- Carries the ball of a magnetic ball joint at the end of a robot's arm.
- Datum: the arm's end face, z = 0. The ball's centre must stand at z 10.
- Arm side: an M3 thread, 9 mm deep, in a brass insert.
- Ball: 8 mm, hardened, with a blind hole 3 mm wide that ends at its centre.
- The ball's cup is 9 mm across, and its rim lies 1.6 mm beyond the ball's centre. The arm may swing until it is square to the cup's axis without touching that rim.
- Push along the arm: 63 N. Pull: 4.5 N, when the magnet lets go.
- Handled by students; 1,500 pieces a year.

The cup's rim decides the neck. With the arm square to the cup's axis, only 1.6 mm lies between the arm's centreline and the rim, so the neck may be 3.2 mm thick at most. It is 2.96 mm, which also leaves 0.04 mm for the bonding compound in the ball's hole. Under 63 N it sees 63 / 6.9 = 9.1 MPa.

The neck runs to z 10 and bottoms in the hole, which sets the ball's centre without a gauge.

A hexagonal collar, 7 mm across flats and 1.8 mm thick, takes the push on the arm's end and lets a nut driver tighten the stud. The driver won't pass an 8 mm ball, so the ball is bonded on afterwards.

Turned from hexagon bar in free-cutting steel, the collar needs no milling. The M3 end is 7 mm long, 2 mm of it a relief under the collar so that it seats fully. Nickel plating keeps off rust.

The model, in CadQuery:

```python
"""Ball stud."""

import math
import cadquery as cq

LINK = 55
UPPER_L = 45
NECK_D = 3
COLLAR_AF = 7
COLLAR_T = 1.8
STUD_THREAD = 3
STUD_L = 7
NECK_PLAY = 0.04  # for the retaining compound in the ball's hole

STUD_FREE = LINK - UPPER_L  # from the collar's seat to the ball's centre
RELIEF_D, RELIEF_W = 2.3, 2


def make_ball_stud():
    """The collar's seat lies on z = 0. The neck bottoms in the ball's hole, at the ball's centre."""
    r, neck = STUD_THREAD / 2, (NECK_D - NECK_PLAY) / 2
    stud = (
        cq.Workplane("XZ")
        .polyline([
            (0, -STUD_L), (r - 0.35, -STUD_L), (r, 0.35 - STUD_L), (r, -RELIEF_W),
            (RELIEF_D / 2, -RELIEF_W), (RELIEF_D / 2, 0), (neck, 0),
            (neck, STUD_FREE - 0.3), (neck - 0.3, STUD_FREE), (0, STUD_FREE),
        ])
        .close()
        .revolve(360, (0, 0, 0), (0, 1, 0))
    )
    collar = cq.Workplane("XY").polygon(6, COLLAR_AF / math.cos(math.pi / 6)).extrude(COLLAR_T)
    return stud.union(collar)


result = make_ball_stud()
```
